A battery drawer slides into a robot's lower bay, and your part guides it and holds the power socket. Datum: x along the drawer towards the way out, y to the left looking that way, z up from the deck.

The drawer is 55 mm wide. Its edges rise upright for 1 mm, then lean in at 45 degrees by 2.8 mm. It slides on the deck itself and must stop with its back at x = -55. The deck has 3.2 mm holes at x -45, 25 and 93 with y ±32, and at (78, -37), reached only from below.

The socket's mouth faces +x at x = 100, y = -37, z = 20.5. Its flange is 32 mm tall, 12 wide and 3 thick, with screw holes 25 mm apart, one above the other. The body behind is 15.6 x 8.2 mm and ends 14 mm from the mouth. Allow for a 50 N pull on the plug. The next deck is at z = 38. Five a year.

Rails, end stop and socket wall in one piece keep drawer and plug in line, and at five a year a PETG print does that without a tool. It prints as it lies on the deck: the 45 degree undercuts need no support and the socket's window is bridged.

The rails are 5 mm high and leave 0.3 mm of play a side. There is no floor, since the drawer runs on the deck. The rails' lips flare over the last 6 mm to lead the drawer in, and a 5 mm bar stops it at x = -55.

Tapping screws from below need depth, so 7 mm bosses rise to 10 mm over the deck holes, with 2.3 mm pilots 8.5 mm deep.

The socket's wall is 8 mm thick, 16 wide and 36.5 high, on a foot 23 mm long. At the window's lower edge 7.2 mm of its width remains. The flange's two screws share the pull, and the upper one stands 20.6 mm above that edge: 25 N x 20.6 mm gives about 6.7 MPa, a third of the 20 MPa or so that a PETG print bears across its layers.

The part in CadQuery (millimetres):

```python
"""Battery guide. Two dovetail rails with a flared mouth, the drawer's end stop, and the wall that holds the XT60 socket."""

import cadquery as cq

TRAY_X = (-55, 121)
TRAY_W = 55
DOVETAIL = 2.8
DOVETAIL_Z = 1
TRAY_PLAY = 0.3
GUIDE_END, GUIDE_W, GUIDE_H, GUIDE_MOUTH = 97, 64, 5, 10
GUIDE_BOSS = (7, 10)
PILOT_HOLE = (2.3, 8.5)
XT60 = (15.6, 8.2)
XT60_SOCKET_L = 14
XT60_FLANGE, XT60_HOLES = (32, 12, 3), 25
XT60_AT = (GUIDE_END + XT60_FLANGE[2], -37, 20.5)  # the socket's mouth faces out of the bay, with room for a finger on each side
XT60_WALL, XT60_FOOT = (8, 16, 36.5), 23
GUIDE_HOLES = [(x, side * GUIDE_W / 2) for x in (TRAY_X[0] + 10, 25, GUIDE_END - 4) for side in (-1, 1)] + [(GUIDE_END - XT60_FOOT + 4, XT60_AT[1])]
XT60_MOUTH = cq.Plane.named("YZ", XT60_AT)  # Z points out of the socket
XT60_SCREWS = [(0, side * XT60_HOLES / 2) for side in (-1, 1)]


def dovetail(play):
    """The section of the battery tray, whose edges slope in at 45 degrees; X runs across."""
    half, low = TRAY_W / 2 + play, DOVETAIL_Z + 0.4 * play
    edge = [(half, 0), (half, low), (half - DOVETAIL, low + DOVETAIL), (half - DOVETAIL, GUIDE_H)]
    return edge + [(-x, y) for x, y in reversed(edge)]


section, back, half = dovetail(TRAY_PLAY), TRAY_X[0], TRAY_W / 2

plate = cq.Workplane("XY", origin=(back - GUIDE_H, 0, 0)).box(
    GUIDE_END - back + GUIDE_H, GUIDE_W, GUIDE_H, centered=(False, True, False)
)
bosses = cq.Workplane("XY").pushPoints(GUIDE_HOLES).circle(GUIDE_BOSS[0] / 2).extrude(GUIDE_BOSS[1])
wall = cq.Workplane("XY", origin=(GUIDE_END - XT60_WALL[0], XT60_AT[1], 0)).box(
    *XT60_WALL, centered=(False, True, False)
)
foot = cq.Workplane("XY", origin=(GUIDE_END - XT60_FOOT, XT60_AT[1], 0)).box(
    XT60_FOOT, XT60_WALL[1], GUIDE_BOSS[1], centered=(False, True, False)
)

tray = cq.Workplane("YZ", origin=(back, 0, 0)).polyline(section).close().extrude(GUIDE_END - back)
mouth = (
    cq.Workplane("XY")
    .polyline([
        (GUIDE_END - GUIDE_MOUTH, GUIDE_H - half),
        (GUIDE_END, -half - 1),
        (GUIDE_END, half + 1),
        (GUIDE_END - GUIDE_MOUTH, half - GUIDE_H),
    ])
    .close()
    .extrude(GUIDE_H)
)
pilots = cq.Workplane("XY").pushPoints(GUIDE_HOLES).circle(PILOT_HOLE[0] / 2).extrude(PILOT_HOLE[1])
screws = (
    cq.Workplane(XT60_MOUTH)
    .workplane(offset=-XT60_FLANGE[2])
    .pushPoints(XT60_SCREWS)
    .circle(PILOT_HOLE[0] / 2)
    .extrude(-PILOT_HOLE[1])
)
socket = (
    cq.Workplane(XT60_MOUTH)
    .rect(XT60[1] + 2 * TRAY_PLAY, XT60[0] + 2 * TRAY_PLAY)
    .extrude(-XT60_SOCKET_L)
)

guide = (
    plate.union(bosses)
    .union(wall)
    .union(foot)
    .cut(tray)
    .cut(mouth)
    .cut(pilots)
    .cut(screws)
    .cut(socket)
)

result = guide
```
